We need 60,000 sleeves a year, two per air valve. One sits at each end of the body, guides the spool and shuts in its end seal.

Measured from the body's end face, the seat is 12.05 mm across and 3.3 mm deep. Its inner 2 mm belongs to the O-ring. The spool is 8.7 mm across, hard-anodised and greased. It slides 7 mm, 10 million times each way, and should not rub in the body's 9 mm bore. Outside the face, a plastic housing leaves a recess 23.3 mm across and 1.6 mm deep, with open room at least 19 mm across beyond it.

At one end the sleeve also carries a rubber stop ring, 20 mm outside, 11 mm inside and 1.5 mm thick, where the room is at least 21.7 mm across. The piston lands on it with up to 300 N: 346 N of air less 47 N of spring. Both ends should take the same part.

The sleeve is a greased bearing made in large numbers, so I mould it in acetal, which slides well on anodised aluminium.

The 8.9 mm bore leaves the spool 0.1 mm a side. With 0.025 mm of play in the seat that makes 0.125 mm, still less than the 0.15 mm between spool and body, so the spool runs on plastic. The spigot is 12 mm across and 1.3 mm long, which leaves the O-ring its 2 mm.

A flange of 23 x 1.5 mm lies in the housing's recess with 0.1 mm of end play. It backs the stop ring and rests on the body, so the piston's blow only compresses it: 300 N / 219 mm² = 1.4 MPa under the ring.

The hub is 11.5 mm across, so the 11 mm ring grips it. It is 1 mm high, 0.5 mm lower than the ring, so the piston meets rubber first. It also lengthens the bore to 3.8 mm.

The model, in build123d:

```python
"""End sleeve. Guides the spool and shuts the end seal's room."""

from build123d import *

END_SEAT_L = 3.3
END_SEAL_ROOM = 2
SLEEVE_BORE = 8.9
SLEEVE_D = 12
FLANGE_D = 23
FLANGE_T = 1.5
HUB_D = 11.5
HUB_L = 1


def revolved(*points):
    """The solid of an outline of (radius, z), turned about z."""
    with BuildPart() as solid:
        with BuildSketch(Plane.XZ):
            Polygon(*points, align=None)
        revolve(axis=Axis.Z)
    return solid.part


inner, spigot = SLEEVE_BORE / 2, END_SEAT_L - END_SEAL_ROOM

result = revolved((inner, -FLANGE_T - HUB_L), (HUB_D / 2, -FLANGE_T - HUB_L), (HUB_D / 2, -FLANGE_T), (FLANGE_D / 2, -FLANGE_T),
                (FLANGE_D / 2, 0), (SLEEVE_D / 2, 0), (SLEEVE_D / 2, spigot), (inner, spigot))
```
